Inside a drone's right outer wing, something must hold the aileron's hinge and its servo in true position to each other. That is this part.

Datum: the hinge's inboard end; x outward along the hinge, y forward, z up, in mm. The aileron is 312 long, with a nose radius of 6.0 inboard and 3.9 outboard. It turns ±20° on a carbon rod of 2 diameter, which enters from the root and ends at x 320. The wing shrinks along the rod in the cold, and the rod must not be able to work out at the far end.

The servo's case fills x 112 to 142, y 21 to 51, z -4 to 6. Its lugs, 2 thick and centred on z 1, take 2.2 self-tapping screws at (127, 18) and (127, 54), driven from below. A flush cover of 61 x 51 x 1 closes the underside, centred at (132, 36), with screws at (106, 36) and (158, 36). The servo's lead comes from the root at y 28, z 2, and its plug of 8 x 3 goes into the case's inboard face.

The part sits between wing skins of 0.45, with 0.15 of glue, inside a NACA 3412 section. The chord is 184 at x 0 and 139 at x 312; the trailing edge lies 47 and 29 behind the hinge there, and the hinge is on the mean line. A stalled servo pushes with 44 N. We make 300 a year.

If hinge and servo sat on separate pieces, every glue joint would add error to the linkage. I join them in one: a web ahead of the aileron, a rib at each end and a box round the servo. Sintered PA12 gives this shape without a mould, and its edges follow both skins for bonding.

The web starts 7.6 mm ahead of the hinge, so it clears the aileron's 6.0 mm nose by 1.6 mm. Over most of its length it is hollowed to a channel with 1.6 mm walls.

Bosses of 6 mm on the end ribs carry the rod in 2.1 mm holes. The outer hole runs 3.5 mm past the rod's end, for shrinkage, and 1.5 mm of material closes it. Lead-ins guide the rod in from the root. Sintering leaves holes this small tight, and the closed one full of powder, so both are drilled out to 2.1 mm before the frame is bonded in. Even if one 3.5 mm rib took all 44 N, its bearing stress would be 44 / (2 x 3.5) = 6.3 MPa.

Posts behind the servo's lugs reach up to the upper skin, and blocks above the cover's ends take its screws.

The part in FreeCAD (millimetres):

```python
"""Right aileron frame, built in the outer wing's own axes: x along the span from its root, y forward, z up.

The hinge's inboard end, the brief's datum, lies at (93, -60, 3.7) here, and the hinge runs outward 1.8 degrees forward of x."""

import math
import FreeCAD as App
import Part
from FreeCAD import Vector

WING_WALL = 0.45
BOND = 0.15
TAP_PILOT = 1.75
CAMBER, CAMBER_AT, WING_THICK, EDGE_HALF = 0.03, 0.4, 0.12, 0.45  # the section
WING_LE = 83
JOINT_TE = -115
OUTER = [(0, WING_LE, JOINT_TE), (660, 46, -56)]
SPAR_Z = 5
AILERON_ROOT, AILERON_END = (93, -60), (405, -50)  # span and y of the hinge's two ends
END_GAP, HINGE_PIN_D, HINGE_PIN_OUT = 1, 2, (92.6, 8)  # an aileron's pin runs from the panel's root to just past the aileron
HINGE_PIN_ROOM, HINGE_PIN_FLOOR = 3.5, 1.5  # the panel shrinks along the pin in the cold: the room beyond its free end, and the wall that closes it
REAR_WEB_Y, REAR_WEB_WALL = (7.6, 15), 1.6  # the channel ahead of each aileron, measured from its hinge
SERVO_W = 30
SERVO_AXIS = 7
SERVO_LUGS = 36
SERVO_LUG_T = 2
SERVO_ARM = 16
SERVO_NECK = 2
LINK_LONG = 44
BALL_STAND = 3.6
HORN_T = 2.5
AILERON_HORN = (150, 15)
SERVO_BAY, COVER_SCREWS, COVER_T = ((101, 163), (10, 62)), ((106, 36), (158, 36)), 1  # measured from the aileron's hinge
FAR = 1500


def block(x=(-FAR, FAR), y=(-FAR, FAR), z=(-FAR, FAR)):
    """A box between limits; a limit left out is open."""
    (x0, x1), (y0, y1), (z0, z1) = sorted(x), sorted(y), sorted(z)
    return Part.makeBox(x1 - x0, y1 - y0, z1 - z0, Vector(x0, y0, z0))


def rod(d, start, end):
    way = Vector(*end) - Vector(*start)
    return Part.makeCylinder(d / 2, way.Length, Vector(*start), way)


def about(middle, size):
    return middle - size / 2, middle + size / 2


def axes(origin, x_dir, z_dir):
    """The placement of a frame with its origin and the directions of its x and z."""
    return App.Placement(origin, App.Rotation(x_dir, z_dir.cross(x_dir), z_dir, "ZXY"))


def placed(place, shape):
    return shape.transformed(place.toMatrix())


def between(rows, at):
    """The row at a place between two stations."""
    a, b = rows
    return tuple(u + (v - u) * (at - a[0]) / (b[0] - a[0]) for u, v in zip(a, b))


def thickness(s):
    """NACA four-digit half thickness at the share s of the chord; 1 at its thickest."""
    return 10 * (0.2969 * math.sqrt(s) - 0.126 * s - 0.3516 * s**2 + 0.2843 * s**3 - 0.1036 * s**4)


def mean_line(s):
    return 1 - ((s - CAMBER_AT) / (CAMBER_AT if s < CAMBER_AT else 1 - CAMBER_AT)) ** 2


def foil_at(station, y):
    """Height of the mean line, and half the thickness, at y."""
    chord = station[1] - station[2]
    s = (station[1] - y) / chord
    return CAMBER * chord * mean_line(s), WING_THICK * chord / 2 * thickness(s) + EDGE_HALF * s**3


def foil(station, inset, to):
    """An aerofoil across x, inset from the outside, as far back as the share to."""
    x, front, back = station
    chord, nose = front - back, front - 1.1 * inset
    shares = [to * (1 - math.cos(k * math.pi / 24)) for k in range(13)]

    def spot(s, face):
        y = nose - s * (nose - back - inset)
        half = (WING_THICK * chord / 2 - inset) * thickness(s) + (EDGE_HALF - inset) * s**3
        return Vector(x, y, CAMBER * chord * mean_line((front - y) / chord) * min(1, 30 * s) + face * half)

    points = [spot(s, -1) for s in shares[12:0:-1]] + [spot(s, 1) for s in shares]
    curve = Part.BSplineCurve()
    curve.interpolate(Points=points, Parameters=[float(k) for k in range(len(points))])
    return Part.Wire([curve.toShape(), Part.LineSegment(points[-1], points[0]).toShape()])


def panel(start, end, inset, to):
    """The outer panel from start to end of the span, inset from the outside."""
    return Part.makeLoft([foil(between(OUTER, x), inset, to) for x in (start, end)], True, True)


def wing_room(start, end, to=0.86):
    """What a rib may fill."""
    return panel(start, end, WING_WALL + BOND, to)


def funnel(d, x, wide=0.5):
    """The lead-in of a hole of diameter d along x."""
    return Part.makeCone(d / 2 + wide + 0.05, d / 2 - 0.05, wide + 0.1, Vector(x - 0.05, 0, 0), Vector(1, 0, 0))


def hinge_line(root, end):
    """A frame with x along a hinge and y forward, and the hinge's length."""
    run = end - root
    along = Vector(run).normalize()
    forward = Vector(0, 1, 0) - along * along.y
    return axes(root, run, run.cross(forward)), run.Length


AILERON_HINGE, AILERON_LONG = hinge_line(*(Vector(x, y, foil_at(between(OUTER, x), y)[0]) for x, y in (AILERON_ROOT, AILERON_END)))

# the frame of the servo's output: x along its shaft, the arm toward -z
AILERON_SERVO = AILERON_HINGE * App.Placement(
    Vector(AILERON_HORN[0] - BALL_STAND - HORN_T, LINK_LONG, SERVO_ARM - AILERON_HORN[1]), App.Rotation())
LUGS = [(-SERVO_NECK - SERVO_W / 2, SERVO_AXIS - SERVO_W / 2 + side * SERVO_LUGS / 2) for side in (1, -1)]


def under_panel(x, y, measured_from):
    """The point on the outer panel's underside below a point of the frame measured_from."""
    p = measured_from.multVec(Vector(x, y, 0))
    mean, half = foil_at(between(OUTER, p.x), p.y)
    return Vector(p.x, p.y, mean - half)


def cover_place(bay, measured_from):
    """The middle of a cover, flush in the underside."""
    (x0, x1), (y0, y1) = bay
    x, y = (x0 + x1) / 2, (y0 + y1) / 2
    run = under_panel(x1, y, measured_from) - under_panel(x0, y, measured_from)
    forward = under_panel(x, y1, measured_from) - under_panel(x, y0, measured_from)
    middle = axes(under_panel(x, y, measured_from), run, run.cross(forward))
    return middle * App.Placement(Vector(0, 0, COVER_T / 2), App.Rotation())


COVER = cover_place(SERVO_BAY, AILERON_HINGE)
HINGE_PIN = (-HINGE_PIN_OUT[0], AILERON_LONG + HINGE_PIN_OUT[1])
HINGE_RIBS, HINGE_BOSSES = (-END_GAP - 0.3, AILERON_LONG + END_GAP + 0.3), (-END_GAP - 8.3, HINGE_PIN[1] + HINGE_PIN_ROOM + HINGE_PIN_FLOOR)  # along the hinge: the ribs' inner faces, and the outer ends of their bosses
BAY_MIDDLE = [sum(v) / 2 for v in SERVO_BAY]
COVER_HOLES = [(x - BAY_MIDDLE[0], y - BAY_MIDDLE[1]) for x, y in COVER_SCREWS]


def cable_way(x, y, high):
    way = block(x, y, about(SPAR_Z, high))
    along = [e for e in way.Edges if e.BoundBox.XLength > 1 and e.BoundBox.YLength < 1 and e.BoundBox.ZLength < 1]
    return way.makeFillet(high / 2 - 0.5, along)


def lug_posts(case):
    """Two posts behind a servo's lugs, and their pilot holes."""
    posts = [placed(case, block(about(x, 9), (y - 2.8 * s, y + 8.5 * s), (SERVO_LUG_T / 2, 14))) for (x, y), s in zip(LUGS, (1, -1))]
    return posts, [placed(case, rod(TAP_PILOT, (x, y, 0), (x, y, 6.1))) for x, y in LUGS]


def make_right_aileron_frame():
    """Rear web, hinge ribs and servo frame in one piece."""
    (x0, x1), (y0, y1) = SERVO_BAY
    posts, pilots = lug_posts(AILERON_SERVO)
    near, far = HINGE_RIBS

    web = placed(AILERON_HINGE, block((near - 2, far + 2), REAR_WEB_Y, (-20, 20)))
    channel = placed(AILERON_HINGE, block((near + 6, far - 14), (REAR_WEB_Y[0] + REAR_WEB_WALL, FAR)))
    web = web.cut(panel(60, 440, WING_WALL + BOND + REAR_WEB_WALL, 0.8).common(channel))

    servo_frame = block((x0 - 1, x1 + 1), (8, y1 + 1), (-20, 20)).cut(block((x0 + 1, x1 - 1), (y0 + 1, y1 - 1)))
    frame = web.fuse(placed(AILERON_HINGE, servo_frame)).removeSplitter()
    ribs = [placed(AILERON_HINGE, block(x, (-8, REAR_WEB_Y[1]), (-20, 20))) for x in ((near - 3.5, near), (far, far + 5))]
    frame = frame.multiFuse(ribs).removeSplitter()
    bosses = [placed(AILERON_HINGE, rod(6, (a, 0, 0), (b, 0, 0))) for a, b in zip(HINGE_BOSSES, HINGE_RIBS)]
    frame = frame.multiFuse(bosses).removeSplitter()
    posts += [placed(COVER, block(about(x + math.copysign(1, x), 8), about(y, 7), (0, 20))) for x, y in COVER_HOLES]
    frame = frame.multiFuse(posts).removeSplitter()

    frame = frame.common(wing_room(70, 430))
    frame = frame.cut(placed(COVER, block(about(0, x1 - x0 - 0.2), about(0, y1 - y0 - 0.2), (-5, COVER_T / 2))))
    pilots += [placed(COVER, rod(TAP_PILOT, (x, y, 0), (x, y, 8))) for x, y in COVER_HOLES]
    for pilot in pilots:
        frame = frame.cut(pilot)
    frame = frame.cut(placed(AILERON_HINGE, rod(HINGE_PIN_D + 0.1, (-20, 0, 0), (HINGE_PIN[1] + HINGE_PIN_ROOM, 0, 0))))
    for x, wide in ((HINGE_BOSSES[0], 1.1), (far, 0.5)):
        frame = frame.cut(placed(AILERON_HINGE, funnel(HINGE_PIN_D + 0.1, x, wide)))
    return frame.cut(cable_way((186, 197.5), (-34, -24), 7))


result = make_right_aileron_frame()
Part.show(result)
```
